This arm hangs a camera mount from the tilt axis of a gimbal. Take z up from that axis, and y from the bearing face of the rail it slides on, toward the camera.

- Rail: 45 degree flanks, from 2.1 to 5 mm behind the face; carried on, they would meet it at z ±17.8. The upper one is gripped by a separate clamp piece with an M4 left-hand screw at z 29. The screw pulls with 500 N, and the clamp's heel presses back with 370 N, 5 mm above it.
- A horizontal carrier with a bore of 18.9 x 11.8 mm (y -4.7 to 7.1) slides on it from z -16 down to -71, and needs a scale. A brass-tipped screw in the carrier's side pushes the bar against a 45 degree corner of the bore, on the rail side.
- For upright shots, a dovetail tongue runs in its camera side: 8.1 mm at the neck, 12.3 at the foot, 2.65 high, 45 degrees.
- Its lower end houses a catch 5.4 wide and 4.4 high that stands 1.5 out toward the camera, with an 8.5 mm spring behind, under a cap with two M2 screws.
- Camera: 2 kg. 200,000 a year.

Bore and tongue ask for one section over most of the length, so I extrude it in 6063-T6: 18.5 x 11.6 mm, with the dovetail groove, 2.8 mm deep, straight from the die. The anodised surface stands the sliding.

The bar is 99.5 mm long. At the top, milling cuts the rail side back to the bearing face and leaves a 45 degree hook under the lower flank. That fixed jaw needs no parts. Above it a tab 4.2 mm thick carries the left-hand thread. The heel bends the tab with 370 x 5 = 1,850 N mm; across the M4 hole that gives 1,850 / (14.5 x 4.2² / 6) = 43 MPa.

The catch's pocket is milled 4.55 mm deep into the lower end and leaves 1.4 mm of wall behind the spring. Seven scale marks, 5 mm apart, are cut in one narrow side. The outer corners have 1.5 mm chamfers for the carrier to wedge on.

The part in FreeCAD (millimetres):

```python
"""Vertical arm. A jaw for the tilt rail at the top, a groove for the dovetail tongue in upright shooting, the height scale, and a pocket for the catch.
Here y counts from the gimbal's roll axis, so the rail's bearing face lies at y = -67; z is the brief's."""

import math
import FreeCAD as App
import Part
from FreeCAD import Vector

TILT_SEAM = 87.3  # mouth of the tilt housing, beside the roll axis
COARSE = {1.6: 0.35, 2: 0.4, 2.5: 0.45, 3: 0.5, 4: 0.7, 5: 0.8, 6.35: 1.27}  # 6.35: 1/4-20 UNC
SPRING_L = 8.5
TICK_DEEP = 0.25
TICK_STEP = 5
RAIL_FACE = 20.3
RAIL_FLANK = 17.8
BAR_W = 18.5  # the bar's width
GROOVE_W, GROOVE_DEEP, GROOVE_LAND = 8.4, 2.8, 0.5
UPRIGHT_IN = -60
UPRIGHT_OUT = -71.6
UPRIGHT_END, UPRIGHT_TOP, UPRIGHT_TAB, UPRIGHT_JAW, TAB_CORNER = -65, 26, 34.5, -13.9, 5
UPRIGHT_CHAMFER, DEPTH_SCREW_Z = 1.5, 29
HEIGHT_SCALE = (-26, -56)
STOP_CAP_SCREW = (5.9, -66.6)
ARM_CATCH_W = 5.4
ARM_CATCH_H = 4.4
ARM_SPRING_Y = -1.7


def tan(degrees):
    return math.tan(math.radians(degrees))


UPRIGHT_FLOOR = RAIL_FACE - TILT_SEAM


def outline(*points):
    """A flat face through points."""
    return Part.Face(Part.makePolygon([*points, points[0]]))


def mirrored(*corners):
    """Corners, and their mirror images about x = 0."""
    return [*corners, *((-c[0], *c[1:]) for c in corners[::-1])]


def brick(x0, x1, y0, y1, z0, z1):
    return Part.makeBox(x1 - x0, y1 - y0, z1 - z0, Vector(x0, y0, z0))


def lengthwise(corners, x0, x1):
    """A profile in y and z, drawn from x0 to x1."""
    return outline(*(Vector(x0, y, z) for y, z in corners)).extrude(Vector(x1 - x0, 0, 0))


def tapped(at, along, thread, deep, through=False, **more):
    """A tapped hole; deep is the thread's length. A left-hand one is only marked so, and takes a left-hand tap"""
    pitch = COARSE[thread]
    core = round((thread - pitch) * 20) / 20
    tap_depth = deep + 2 * pitch * through
    return dict(at=Vector(*at), along=Vector(*along), d=core, depth=round(tap_depth + 1.6 * pitch + 0.3 * core, 2), tap=thread, tap_depth=tap_depth, **more)


def hole_solid(hole):
    """What drill and tap take away."""
    at, along = hole["at"], hole["along"]
    radius, point = hole["d"] / 2, hole["d"] / 2 / tan(59)
    cone = hole["depth"] - point
    thread = Part.makeCylinder(hole["tap"] / 2, hole["tap_depth"] + 0.05, at - along * 0.05, along)
    drill = Part.makeCylinder(radius, cone, at, along)
    tip = Part.makeCone(radius, 0, point, at + along * cone, along)
    return thread.multiFuse([drill, tip]).removeSplitter()


def groove_corners():
    """The dovetail groove, from the face (0) down."""
    neck, foot = GROOVE_W / 2, GROOVE_W / 2 + GROOVE_DEEP - GROOVE_LAND
    return [(neck, 0), (neck, -GROOVE_LAND), (foot, -GROOVE_DEEP)]


def upright_section():
    """The vertical arm's extrusion, in x and y."""
    half, c = BAR_W / 2, UPRIGHT_CHAMFER
    groove = [(x, UPRIGHT_IN + y) for x, y in groove_corners()]
    return mirrored(*groove[::-1], (half - 0.5, UPRIGHT_IN), (half, UPRIGHT_IN - 0.5), (half, UPRIGHT_OUT + c), (half - c, UPRIGHT_OUT))


HEIGHT_TICKS = [(z, UPRIGHT_OUT + 2.5, UPRIGHT_OUT + (4.5 if k % 2 else 6.5)) for k, z in enumerate(range(HEIGHT_SCALE[0], HEIGHT_SCALE[1] - 1, -TICK_STEP))]
ARM_POCKET = (ARM_CATCH_W / 2 + 0.15, UPRIGHT_IN + ARM_SPRING_Y - SPRING_L, UPRIGHT_END + ARM_CATCH_H + 0.15)  # half its width, its end and its roof
UPRIGHT_HOLES = [tapped((0, UPRIGHT_FLOOR, DEPTH_SCREW_Z), (0, 1, 0), 4, UPRIGHT_IN - GROOVE_DEEP - UPRIGHT_FLOOR, through=True, hand="left"),
                 *(tapped((side * STOP_CAP_SCREW[0], STOP_CAP_SCREW[1], UPRIGHT_END), (0, 0, 1), 2, 4.8) for side in (1, -1))]

half, jaw = BAR_W / 2, -UPRIGHT_JAW
arm = outline(*(Vector(x, y, UPRIGHT_END) for x, y in upright_section())).extrude(Vector(0, 0, UPRIGHT_TAB - UPRIGHT_END))
arm = arm.cut(lengthwise([(UPRIGHT_FLOOR, UPRIGHT_TAB), (UPRIGHT_FLOOR, -RAIL_FLANK), (UPRIGHT_FLOOR - RAIL_FLANK + jaw, -jaw), (UPRIGHT_OUT, -jaw), (UPRIGHT_OUT, UPRIGHT_TAB)], -half, half))
arm = arm.cut(brick(-half, half, UPRIGHT_IN - GROOVE_DEEP, UPRIGHT_IN, UPRIGHT_TOP, UPRIGHT_TAB)).removeSplitter()

tab_edges = [e for e in arm.Edges
             if abs(e.BoundBox.ZMin - UPRIGHT_TAB) < 1e-3 and abs(abs(e.CenterOfMass.x) - half) < 1e-3]
arm = arm.makeFillet(TAB_CORNER, tab_edges)

for z, y0, y1 in HEIGHT_TICKS:
    tick = outline(Vector(half, y0, z - TICK_DEEP), Vector(half, y0, z + TICK_DEEP), Vector(half - TICK_DEEP, y0, z))
    arm = arm.cut(tick.extrude(Vector(0, y1 - y0, 0)))
    for y in (y0, y1):
        arm = arm.cut(Part.makeCone(TICK_DEEP, 0, TICK_DEEP, Vector(half, y, z), Vector(-1, 0, 0)))

w, end, roof = ARM_POCKET
pocket = brick(-w, w, end, UPRIGHT_IN + 3, UPRIGHT_END, roof)
pocket = pocket.makeFillet(1.5, [e for e in pocket.Edges if e.BoundBox.ZLength > 1])
arm = arm.cut(pocket)

for hole in UPRIGHT_HOLES:
    arm = arm.cut(hole_solid(hole))

result = arm.removeSplitter()
Part.show(result)
```
